Eight servers plug into this socket block at the back of a 1U console switch, each by an RJ45 plug to IEC 60603-7 whose latch must be reached with a finger while its neighbours are plugged in. The block stands on a circuit board and looks out through a cut-out 59.5 mm wide and 26.5 mm high in an earthed steel panel 1 mm thick, its face flush with the panel's outside, and it must make contact with that panel all round to keep interference in. Behind the panel there are 30 mm of free depth, up to the heads of the screws that hold the board; two blocks go in each switch, 4,000 a year.

Eight ports in 59.5 mm of width means two rows of four, 14 mm apart. This is a catalogue part, a shielded board-mount jack, so I settle its form and don't tool it.

The shield is 59 x 26 mm and 27 mm deep, which leaves 0.25 mm a side in the cut-out. Spring fingers round the shield fill that gap and bear on the panel's edge, on all four sides.

Each plug opening is 11.9 x 6.8 mm and 11.2 mm deep. The latch slots are 6.3 mm wide, and their outer part narrows to 4.06 mm at the face, so the latch has an edge to catch on. The two rows are mirrored, with latches up in the upper row and down in the lower. Turned inward, the latches would face each other across the few millimetres between the rows, where no finger gets in.

The part in CadQuery (millimetres):

```python
"""Server jack. Two rows of RJ45 jacks, IEC 60603-7, their latches outward; the face is z = 0."""

import cadquery as cq

THIN = 1
JACK_PITCH, JACK_HIGH, JACK_DEEP, PORT_PLAY = 14, 26, 27, 0.25


def shielded(wide, high, deep):
    """A socket's shield, whose spring fingers bear in the panel's cut-out."""
    fingers = cq.Workplane("XY", origin=(0, 0, -THIN / 2))
    return (
        cq.Workplane("XY")
        .rect(wide, high)
        .extrude(-deep)
        .union(fingers.box(wide + 2 * PORT_PLAY, high - 8, 0.8))
        .union(fingers.box(wide - 8, high + 2 * PORT_PLAY, 0.8))
    )


columns = 4


def pockets(wide, ys, zs):
    """One pocket per jack, mirrored between the two rows."""
    return (
        cq.Workplane("XY", origin=(0, 0, zs[0]))
        .rarray(JACK_PITCH, ys[0] + ys[1], columns, 2)
        .rect(wide, ys[1] - ys[0])
        .extrude(zs[1] - zs[0])
    )


jack = (
    shielded(columns * JACK_PITCH + 3, JACK_HIGH, JACK_DEEP)
    .cut(pockets(11.9, (2.2, 9), (-11.2, 0)))
    .cut(pockets(6.3, (9, 10.6), (-11.2, 0)))
    .cut(pockets(4.06, (9, 12.2), (-2.4, 0)))
    .cut(pockets(6.3, (9, 12.2), (-11.2, -2.4)))
)

result = jack
```
